Fends walls off a toy drone's front propeller when it bumps them slowly.

- Datum: the flat seat z = 0 on the motor's axis, x pointing outward; mm.
- Blades: radius 30.4, at z = 16.3.
- Cover at least 50° to each side of x; stay within radius 40.
- The seat surrounds a core of upright fins, radius 6.6 and 1.3 wide. The gaps between the fins at 40° and 80°, and at −40° and −80°, are free down to radius 4.7 for locating it.
- Two barbs on the core, at 0° and 180°, are 1.2 wide and reach radius 7.1. Their undersides slope up from z = 1.7 to 2.0.
- It goes on and comes off by hand, and weighs as little as possible.
- 200,000 a year.

PP suits a thin part that is knocked and also has to stretch over barbs; it is injection moulded in one piece. The hoop is an oval of 2.2 × 2.8 mm at 34.7 mm radius, 2.9 mm clear of the blades, and spans 105°. It starts low, near the seat's level, and climbs at both ends to 3.3 mm balls at blade height. Two spokes, 2 mm wide and 2.9 mm high, carry it and slope off to its height where they meet it.

The collar is 1.8 mm high. Its bore is oval, 6.7 mm radius towards the barbs and 6.95 mm across, so it can draw in at the sides while it stretches 0.4 mm over each barb. Two keys at ±60° drop between the fins and stop it from turning.

The price of low weight is stiffness, and that sets the sections. With a hoop 1.4 mm thick, each end beyond its spoke would be a 23 mm cantilever of 3 × 1300 × 0.30 / 23³ = 0.1 N/mm. The balls have 2.6 mm to the blades, and 0.25 N would close that: with half of the toy's 60 g behind a ball, a bump at 0.15 m/s, or 0.11 m/s as spokes of 1.2 × 1.7 mm give about as much again. So the hoop is 2.8 mm thick, but only 2.2 mm high so that the balls cover its ends, and the spokes are 2 × 2.9 mm. That is about seven times as stiff, takes a bump at 0.11 × √7 = 0.3 m/s and costs some 0.3 g. A faster bump still pushes a ball into the blades. An edge at blade height can also pass over the hoop's middle.

CAD program (CadQuery, mm):

```python
"""Guard. Its origin lies in the underside of the collar."""

import math
import cadquery as cq

SLEEVE_R = 4.6
COLLAR_R, COLLAR_H = 8, 1.8
COLLAR_BORE = (6.7, 6.95)  # oval, so that it can stretch over the barbs
HOOP_R, HOOP_T, HOOP_H = 34.7, 2.8, 2.2  # thick, so that a slow bump doesn't push its ends into the blades
HOOP = [(0, 2.3), (9, 2.4), (18, 2.9), (26, 3.7), (34, 5.1), (41, 7.2), (46.5, 9.8), (50.1, 12.9), (52.6, 16.7)]  # angle from the middle, height
BALL_D, BALL_AT = 3.3, (53.2, 17.1)  # covers the hoop's end
SPOKE_ANGLE, SPOKE_W, SPOKE_H = 24.6, 2, 2.9
SPOKE_END_Z, SPOKE_END_H = 3.5, 1.6  # the spoke slopes off to end inside the hoop


def polar(radius, angle):
    return radius * math.cos(math.radians(angle)), radius * math.sin(math.radians(angle))


def hoop_path():
    rows = [(-angle, z) for angle, z in HOOP[:0:-1]] + HOOP
    return cq.Edge.makeSpline([cq.Vector(*polar(HOOP_R, angle), z) for angle, z in rows])


path = hoop_path()
sections = []
for k in range(25):
    at, tangent = path.positionAt(k / 24), path.tangentAt(k / 24)
    sections.append(cq.Wire.makeEllipse(HOOP_H / 2, HOOP_T / 2, at, tangent, tangent.cross(cq.Vector(-at.x, -at.y, 0))))
guard = cq.Workplane(obj=cq.Solid.makeLoft(sections))

balls = (
    cq.Workplane("XY")
    .pushPoints([(*polar(HOOP_R, s * BALL_AT[0]), BALL_AT[1]) for s in (1, -1)])
    .sphere(BALL_D / 2)
)
guard = guard.union(balls)

spoke = (
    cq.Workplane("XZ")
    .polyline([
        (COLLAR_R - 0.6, 0),
        (HOOP_R, SPOKE_END_Z - SPOKE_END_H / 2),
        (HOOP_R, SPOKE_END_Z + SPOKE_END_H / 2),
        (HOOP_R - 4, SPOKE_H + 2.3),
        (COLLAR_R - 0.6, SPOKE_H),
    ])
    .close()
    .extrude(SPOKE_W / 2, both=True)
)
for s in (1, -1):
    guard = guard.union(spoke.rotate((0, 0, 0), (0, 0, 1), s * SPOKE_ANGLE))

# Collar, with two keys that sit between the core's fins
collar = (
    cq.Workplane("XY")
    .circle(COLLAR_R)
    .ellipse(*COLLAR_BORE)
    .extrude(COLLAR_H)
)
keys = (
    cq.Workplane("XY")
    .polarArray(SLEEVE_R + 0.9 + 2 / 2, -60, 120, 2)
    .rect(2, 2.2)
    .extrude(COLLAR_H)
)
guard = guard.union(collar.union(keys))

result = guard
```
